A soft silicone drum doles out dog treats, and it needs a shaft. The drum will be moulded straight onto it, 12.6 mm wide and centred on x = 0. The shaft must not show beyond its left face.

To the right, a plastic wall from x = 6.7 to 8.3 carries the shaft in a slot 3 mm wide, open at the top. The shaft should also be kept from drifting right by this wall. Behind the shaft the wall bends off to the right, and a 3 mm hexagon clears it only beyond x = 9.9. Further out, a plastic gear is pressed on. Its bore starts at x = 31.2 and ends blind at x = 37, and its own hub runs in the second bearing.

The gear brings up to 0.095 N m. A stuck treat pushes back at the drum's rim with as much as 7.3 N. Owners wash the whole thing, and treats may touch it. 10,000 a year.

Both the silicone and the gear need something to turn against, and a hexagon bar gives that along its whole length. For the soft silicone the shape alone isn't enough: 0.095 N m would press on it with about 5 MPa at the hexagon's corners, and they would slip round. So I have the 12.6 mm under the drum primed before moulding, with a primer fit for contact with food. The bond then carries about 0.5 MPa in shear. I use 3 mm stainless bar, sawn to 43.3 mm, with a single turned feature, then tumbled, and degreased for the primer. 304 stands washing and contact with food.

The turned feature is a neck of 2.8 mm that runs in the 3 mm slot. The hexagon measures 3.46 mm over its corners and can't enter the slot, so the neck's left shoulder, at x = 6.45, stops the shaft from drifting right.

The neck is also the weakest section. The drum overhangs it, so 7.3 N at 7.5 mm bends it with about 25 MPa, and 0.095 N m twists it with 22 MPa. Both are far below what the steel bears.

The left end is flush with the drum's face. The right end reaches the bottom of the gear's bore, so the gear grips more than 5 mm of hexagon.

CAD program (CadQuery, mm):

```python
"""Drum shaft. Hexagon bar with a turned neck; z = 0 is the end that the drum is moulded on."""

import math

import cadquery as cq

DRUM_W = 12.6  # the shaft is primed over this length, so that the silicone bonds to it
DRUM_PLAY = 0.3
NECK_D = 2.8
NECK_W = 3.6
DRUM_HEX = 3
GEAR_X = 34.7
GEAR_W = 3.5
GEAR_CAP = 1.2

NECK_X = DRUM_W / 2 + DRUM_PLAY / 2
DRUM_SHAFT_L, NECK_Z = DRUM_W / 2 + GEAR_X + GEAR_W - GEAR_CAP, DRUM_W / 2 + NECK_X

neck = cq.Workplane("XY", origin=(0, 0, NECK_Z)).circle(DRUM_HEX).circle(NECK_D / 2).extrude(NECK_W)

shaft = cq.Workplane("XY").polygon(6, DRUM_HEX / math.cos(math.pi / 6)).extrude(DRUM_SHAFT_L).cut(neck)

result = shaft
```
